Beside a robot's turning joints, the cable bundle must be clamped so that no pull or twist passes on. One clamp design serves two places.

- Bundle: 15 mm wide, packed 13 high, lying against a flat wall.
- A firm foam pad, 12 x 14 and 8 thick, presses on it and should be squeezed by about a quarter.
- First place: under a roof. Two M4 screws, 38 apart, come down through the roof, so the clamp must hold their threads.
- Second place: on an upright wall with two M5 threads, 38 apart. The screws pass through the clamp.
- It is fitted by hand over a bundle already laid.
- 800 a year.

A U-shaped strap with two ears does the job: laser cut from 2 mm galvanised sheet, 14 wide like the pad, and bent four times with a 2 mm inner radius.

Inside, the U is 16 wide, which leaves the bundle 1 mm, and 19 deep. The pad takes 8 of that, so 11 remain for a bundle 13 high. When the ears touch the wall, the pad has given way by 2 mm, a quarter of its thickness. The squeeze is thus set by the shape and not by the fitter's hand.

One hole size serves both places. At Ø5.4 it takes a pressed-in M4 clinch nut under the roof, or lets an M5 screw through at the wall. The ears run 6 mm past the holes' centres, which makes the strap 50 long. That is 0.9 mm less than the 6.9 that makers of M4 clinch nuts ask for between centre and edge: pressed in freely, a nut would bulge the ear's end and grip less. Ears of 6.9 would clear the sides of the cast duct under the roof, which is 52 wide, by only 0.1 mm each. So they stay at 6, and each nut is pressed in with the ear's end held against a hard stop on the anvil, which keeps it from bulging.

CAD program (FreeCAD, mm):

```python
"""Head strap."""

import math

import FreeCAD as App
import Part
from FreeCAD import Vector

STRAP_T = 2
STRAP_W = 14
STRAP_EAR = 6  # clinch nuts ask for 6.9: a stop backs the ear's end while they are pressed in
STRAP_SPAN = 16
STRAP_ROOM = 19
CLINCH_HOLE = 5.4
HEAD_STRAP_PITCH = 38


def figure(corners):
    """A closed outline of square corners, each a point and the radius that rounds it."""
    runs = []
    for k, (corner, radius) in enumerate(corners):
        back = (corners[k - 1][0] - corner).normalize()
        ahead = (corners[(k + 1) % len(corners)][0] - corner).normalize()
        middle = corner + (back + ahead) * (radius * (1 - math.sqrt(0.5)))
        runs.append((corner + back * radius, middle, corner + ahead * radius, radius))
    edges = []
    for k, (start, middle, end, radius) in enumerate(runs):
        edges.append(Part.LineSegment(runs[k - 1][2], start).toShape())
        if radius:
            edges.append(Part.Arc(start, middle, end).toShape())
    return Part.Face(Part.Wire(edges))


def bent_strip(line, thickness):
    """The section of a sheet bent at right angles along a middle line, with an inner radius of one thickness."""
    points = [Vector(x, 0, z) for x, z in line]
    legs = [(b - a).normalize() for a, b in zip(points, points[1:])]
    sides = []
    for hand in (1, -1):
        side = []
        for k, point in enumerate(points):
            shift = Vector()
            near = legs[max(k - 1, 0):k + 1]
            for leg in near:
                shift += Vector(-leg.z, 0, leg.x) * (hand * thickness / 2)
            radius = 0
            if len(near) == 2:
                turn = near[0].x * near[1].z - near[0].z * near[1].x
                radius = thickness * (1.5 - 0.5 * hand * turn)
            side.append((point + shift, radius))
        sides.append(side)
    return figure(sides[0] + sides[1][::-1])


def strap_line(pitch):
    wall = (STRAP_SPAN + STRAP_T) / 2
    half = [(pitch / 2 + STRAP_EAR, -STRAP_T / 2), (wall, -STRAP_T / 2), (wall, -STRAP_ROOM - STRAP_T / 2)]
    return [(-x, z) for x, z in half] + half[::-1]


def strap_holes(pitch):
    return [Part.makeCylinder(CLINCH_HOLE / 2, STRAP_T, Vector(x, 0, -STRAP_T)) for x in (-pitch / 2, pitch / 2)]


pitch = HEAD_STRAP_PITCH

section = bent_strip(strap_line(pitch), STRAP_T)
section.translate(Vector(0, -STRAP_W / 2, 0))
part = section.extrude(Vector(0, STRAP_W, 0))
for hole in strap_holes(pitch):
    part = part.cut(hole)

result = part
Part.show(result)
```
